- Front fitting of a 350 A welding torch's neck: it carries the contact tip and nozzle, grips the wire liner and lets out 15 to 25 L/min of gas.
- Lengths from its rear face, which clamps a PTFE washer.
- Neck conductor: copper tube, threaded M14 × 1, reaching 18 mm in.
- Out of it stands a slit collet, 8 mm across, ending at 29 mm. It must be closed on the 4.5 mm liner, which runs on to the tip. Gas arrives inside the collet, round the liner, and leaves it by the slits, which start at 20 mm.
- Contact tip: M8 × 1, with a tail tapering at 20 degrees included, 4.8 mm across at its end, which lies at 35 mm.
- Nozzle: pushed on by hand; its 19.5 mm bore covers 5 to 20 mm. Two spring rings of 1.1 mm wire, at 6.5 and 13 mm, hold it.
- Side load: 100 N at 74 mm, through the nozzle.
- 1,500 a year.

Brass C360 carries the current well enough over this short length and cuts clean threads at both ends. The head is turned from bar, with flats milled and gas holes drilled in a jig.

The rear 20 mm are 19.4 mm across, 0.05 mm a side inside the nozzle, so a knock is taken by the body and not by the spring rings. Their grooves have a root of 17.2 mm, just deep enough to take the wire when it is pressed in. The 1.6 mm wall left over the thread sees about 24 MPa at 100 N.

Inside, a 10 mm chamber ends in a cone of 60 degrees, which closes the collet as the head is screwed up. Six 2 mm holes leave the chamber at 24 mm, just ahead of the thick part; at 25 L/min the gas passes them at 22 m/s.

The tip seats in a matching 20 degree taper, for contact close to the wire, and its thread lies ahead of that. Flats 13 mm across take the spanner.

The model, in build123d:

```python
"""Retaining head."""

import math
from typing import NamedTuple
from build123d import *

class Round(float):
    """A corner's radius in a profile, where a plain number is a chamfer."""


class Drilled(NamedTuple):
    """A hole: its mouth is sunk to `sink`; with a pitch it is tapped to its depth. It ends in a point, flat, or through."""
    d: float
    depth: float
    sink: float = 0
    pitch: float = 0
    end: str = "point"
    reamed: bool = False

    @property
    def core(self):
        return self.d - self.pitch

    @property
    def core_depth(self):
        return self.depth + 2 * self.pitch


def sin(angle):
    return math.sin(math.radians(angle))


def cos(angle):
    return math.cos(math.radians(angle))


def tan(angle):
    return math.tan(math.radians(angle))


def polar(radius, angle):
    return radius * cos(angle), radius * sin(angle)


DRILL_POINT = 118
NOZZLE_S = 55
CONDUCTOR_S = 73
TIP_S = 90
CONDUCTOR_D = 14
HEAD_L, HEAD_FLOOR, HEAD_NOSE_D, CHAMBER_D, LINER_WAY = 51, CONDUCTOR_S - NOZZLE_S, 15, 10, 4.7
COLLET_CONE, TIP_SEAT = 60, 20  # included angles
CONE_Z, TIP_Z, TIP_CONE_L, TIP_HEEL_D = 25.5, TIP_S - NOZZLE_S, 4.5, 4.8
TIP_CONE_D = TIP_HEEL_D + 2 * TIP_CONE_L * tan(TIP_SEAT / 2)
HEAD_OUTSIDE = [(19.4, 0, 0.4), (19.4, 20), (HEAD_NOSE_D, 22), (HEAD_NOSE_D, 36), (11, HEAD_L, 0.4)]
HEAD_REAR_BORE = [(CONDUCTOR_D, 0, 0.4), (CONDUCTOR_D, HEAD_FLOOR), (CHAMBER_D, HEAD_FLOOR), (CHAMBER_D, CONE_Z), (LINER_WAY, CONE_Z + (CHAMBER_D - LINER_WAY) / 2 / tan(COLLET_CONE / 2))]
HEAD_FRONT_BORE = [(LINER_WAY, TIP_Z - (TIP_HEEL_D - LINER_WAY) / 2 / tan(TIP_SEAT / 2)), (TIP_CONE_D, TIP_Z + TIP_CONE_L), (7, TIP_Z + TIP_CONE_L), (7, 41), (8, 41), (8, HEAD_L, 0.3)]
HEAD_RELIEF = (HEAD_FLOOR - 2, 2, 14.3)
FRICTION_ZS = (6.5, 13)
HEAD_GROOVES = [(z - 0.6, 1.2, 17.2) for z in FRICTION_ZS]
GAS_HOLES, GAS_HOLE_Z, GAS_HOLE = 6, 24, Drilled(2, 3.5, end="through")
HEAD_FLATS = (28, 8, 13)  # z, width, across


def half_section(outside, bore=None):
    """The sketch that a round piece is revolved from; without a bore it is solid."""
    corners = outside + (bore or [(0, outside[0][1]), (0, outside[-1][1])])[::-1]
    with BuildSketch() as half:
        Polygon(*[(d / 2, z) for d, z, *_ in corners], align=None)
        for d, z, edge in [corner for corner in corners if len(corner) == 3]:
            (fillet if isinstance(edge, Round) else chamfer)(half.vertices().sort_by_distance((d / 2, z, 0))[0], edge)
    return Plane.XZ * half.sketch


def cut_grooves(*grooves, inside=False):
    for z, width, root in grooves:
        low, high = (0, root) if inside else (root, root + 12)
        revolve(half_section([(high, z), (high, z + width)], [(low, z), (low, z + width)]), Axis.Z, mode=Mode.SUBTRACT)


def cut_flats(z, width, across):
    """Two spanner flats, facing -y and +y."""
    with Locations(*[(0, side * across, z) for side in (-1, 1)]):
        Box(2 * across, across, width, align=(Align.CENTER, Align.CENTER, Align.MIN), mode=Mode.SUBTRACT)


def cut_holes(hole, places):
    """Drills the hole along -z of each place."""
    depth = hole.depth if hole.end == "through" else hole.core_depth
    above = 0.1
    wall = [(hole.sink + 2 * above, above), (hole.d, -(hole.sink - hole.d) / 2)] if hole.sink else [(hole.d, above)]
    wall += [(hole.d, -hole.depth)] + [(hole.core, -hole.depth), (hole.core, -depth)] * (depth > hole.depth)
    tip = depth + (hole.end == "point") * hole.core / 2 / tan(DRILL_POINT / 2)
    with BuildPart(mode=Mode.PRIVATE) as drill:
        revolve(half_section(wall, [(0, above), (0, -tip)]), Axis.Z)
    with Locations(*places):
        add(drill.part, mode=Mode.SUBTRACT)


def radial(angle, radius, z):
    """A place on a round piece: its z points outward, its x along the piece."""
    return Plane((*polar(radius, angle), z), x_dir=(0, 0, 1), z_dir=(*polar(1, angle), 0)).location


with BuildPart() as head:
    revolve(half_section(HEAD_OUTSIDE, HEAD_REAR_BORE + HEAD_FRONT_BORE), Axis.Z)
    cut_grooves(*HEAD_GROOVES)
    cut_grooves(HEAD_RELIEF, inside=True)
    cut_flats(*HEAD_FLATS)
    cut_holes(GAS_HOLE, [radial(k * 360 / GAS_HOLES, HEAD_NOSE_D / 2, GAS_HOLE_Z) for k in range(GAS_HOLES)])

result = head.part
```
